The upper link of a lifting arm is an open frame, because a chain and its anchor reach through its middle, and a boom nose enters it if the arm overruns. This is one of the frame's two long members.

- Ends: square against two steel plates, 840 apart, each 248 wide and 89 high.
- Position: inner face 67 from the frame's centreline, leaving 134 clear.
- At the rear end a cross member, 76 high, butts against the inner face.
- The link's end tubes beyond the plates are 76 high.
- Load: the link is pulled with up to 1.7 kN, shared by both members, and some side load when the operator swings the arm.
- Indoors. 80 a year.

The pull hardly matters here: 0.85 kN on about 1120 mm² is under 1 MPa. The section is chosen for sideways stiffness and for simple joints.

A rectangular tube in S355, 76 high to match the link's ends, 51 wide and 5 thick, does that. Two of them make a frame 236 wide, which leaves 6 mm of plate at each side for the weld.

The bar is sawn square to 840. Both ends are closed by the plates, so a 4 mm hole in the underside, 40 from one end, lets hot air out while the last seam is welded.

CAD program (CadQuery, mm):

```python
"""Side bar."""

import cadquery as cq

TUBE, TUBE_R, BAR_W = 76, 8, 51
TUBE_WALL = 5
FRAME_X0 = 283
FRAME_X1 = 1147
CROSS_T = 12
VENT_HOLE, VENT_FROM = 4, 40  # lets the air out of closed tubes as they are welded


def box_section(w, h, wall, r, plane, length):
    outer = cq.Workplane(plane).rect(w, h).extrude(length).edges("|X").fillet(r)
    inner = (
        cq.Workplane(plane)
        .rect(w - 2 * wall, h - 2 * wall)
        .extrude(length)
        .edges("|X")
        .fillet(r - wall)
    )
    return outer.cut(inner)


BAR_L = FRAME_X1 - FRAME_X0 - 2 * CROSS_T
length = BAR_L

bar = box_section(BAR_W, TUBE, TUBE_WALL, TUBE_R, "YZ", length)
vent = (
    cq.Workplane("XY", origin=(VENT_FROM, 0, -TUBE / 2))
    .circle(VENT_HOLE / 2)
    .extrude(TUBE_WALL)
)

result = bar.cut(vent)
```
